Design a coupling hub that passes a motor's torque to a splined machine shaft. Datum: motor-side face z = 0, z towards the machine.

- A slit taper sleeve on the motor shaft enters the hub: 31 mm across at z = 0, 4° a side, ending at z = 20. Its flange stands at z = -1.5.
- Four M5 x 60 screws on a 43 mm circle thread 7 mm into that flange. Tightened to 5 N m, they pull 20 kN together and the taper presses outwards with 105 kN.
- The motor shaft, 24 mm, ends at z = 31.5. Its key is 8 mm wide, lies midway between two of the screws, reaches 15 mm from the axis and ends at z = 26.5.
- Machine shaft: 20 teeth; hub teeth 24 mm across the tips and 27.5 mm at the roots. The gaps between them have straight flanks and are 2.56 mm wide at the tips, 1.38 mm at the roots. It is pushed in blind.
- Peak 43 N m, reversing. A spanner and a puller need a hold.
- Length up to z = 66.
- 3,000 a year.

The taper, not the torque, loads this hub. Its 105 kN spread over the cone give 57 MPa, and beside each screw hole only 5.5 mm of wall carries the hoop force, about 160 MPa on average. Notches at hole and keyway can triple that, so the hub is of quenched and tempered 42CrMo4, which yields at 650 MPa.

The outside is 53 mm, which leaves 3.25 mm inside the screw holes at the mouth and 2.25 mm outside them. A keyway clears the top of the shaft's key.

Between cone and spline a relief of 32 mm gives the shaft's end 1 mm of room. A 7.5 mm cross hole opens there for pin spanner and puller.

The spline is broached, with 21.5 mm of full teeth; 43 N m loads their flanks with about 4 MPa. A 45° lead-in from 29 mm guides the machine's shaft. The 5 mm nose round it stands as high as the screw heads. The hub ends at 56.5 mm. Its spline is not hardened further than the tempered bar; under so low a pressure it wears slowly, if it is kept greased.

CAD program (CadQuery, mm):

```python
"""Hub."""

import math
import cadquery as cq

CLEARANCE = {3: 3.4, 4: 4.5, 5: 5.5, 6: 6.6}
LEAD_IN = 0.5
SHAFT_END_D = 24
KEY = (8, 7, 40, 4)  # width, height, length, depth in the shaft
COLLAR_AT, COLLAR_T, HUB_GAP = -8, 9, 1.5
HUB_D, HUB_L = 53, 51.5
CONE_D, CONE_ANGLE, CONE_L = 31, 4, 21
HUB_RELIEF_D, HUB_RELIEF_L = 32, 32.5
NOSE_D, NOSE_L = 33, 5
SPLINE_TEETH, SPLINE_D, SPLINE_MOUTH_D = 20, (24, 27.5), 29
HUB_PCD = 43
TOMMY_D, TOMMY_AT = 7.5, -45
HUB_BAND, HUB_LINE_W, HUB_LINE_DEPTH = 14, 0.5, 0.25  # two fine grooves, one each side of the cross hole
HUB_AT = COLLAR_AT - COLLAR_T - HUB_GAP


def polar(r, degrees):
    return r * math.cos(math.radians(degrees)), r * math.sin(math.radians(degrees))


def lean(depth, degrees):
    return depth * math.tan(math.radians(degrees))


HUB_SCREWS = [polar(HUB_PCD / 2, 45 + 90 * k) for k in range(4)]

CONE_END_D = CONE_D - 2 * lean(CONE_L, CONE_ANGLE)
KEYWAY_W, KEYWAY_R = KEY[0] + 0.04, SHAFT_END_D / 2 + KEY[1] - KEY[3] + 0.3
HUB_LINES = [HUB_AT - TOMMY_AT + side * HUB_BAND / 2 for side in (-1, 1)]


def spline_corners():
    """The broached inner spline: straight flanks, one gap after the other."""
    step = 360 / SPLINE_TEETH
    return [
        polar(d / 2, step * (k + share))
        for k in range(SPLINE_TEETH)
        for d, share in ((SPLINE_D[0], -0.34), (SPLINE_D[1], -0.16), (SPLINE_D[1], 0.16), (SPLINE_D[0], 0.34))
    ]


r, nose, e, end = HUB_D / 2, NOSE_D / 2, LEAD_IN, HUB_L + NOSE_L
hub = (
    cq.Workplane("XZ")
    .polyline([
        (CONE_D / 2, 0), (r - e, 0), (r, e), (r, HUB_L - 2 * e), (r - 2 * e, HUB_L),
        (nose, HUB_L), (nose, end - e), (nose - e, end),
        (SPLINE_MOUTH_D / 2, end), (0, end - SPLINE_MOUTH_D / 2),  # the spline's lead-in
        (0, HUB_RELIEF_L), (HUB_RELIEF_D / 2, HUB_RELIEF_L), (HUB_RELIEF_D / 2, CONE_L), (CONE_END_D / 2, CONE_L),
    ])
    .close()
    .revolve(360, (0, 0, 0), (0, 1, 0))
)

for z in HUB_LINES:
    groove = (
        cq.Workplane("XY", origin=(0, 0, z - HUB_LINE_W / 2))
        .circle((HUB_D + 1) / 2)
        .circle(HUB_D / 2 - HUB_LINE_DEPTH)
        .extrude(HUB_LINE_W)
    )
    hub = hub.cut(groove)

keyway = cq.Workplane("XY").box(KEYWAY_R, KEYWAY_W, CONE_L, centered=(False, True, False))
spline = cq.Workplane("XY").polyline(spline_corners()).close().extrude(end)
screws = cq.Workplane("XY").pushPoints(HUB_SCREWS).circle(CLEARANCE[5] / 2).extrude(end)
# for a pin spanner, and for the puller that frees the taper
tommy = (
    cq.Workplane("YZ", origin=(0, 0, HUB_AT - TOMMY_AT))
    .circle(TOMMY_D / 2)
    .extrude(HUB_D / 2 + 1, both=True)
)

result = hub.cut(keyway).cut(spline).cut(screws).cut(tommy)
```
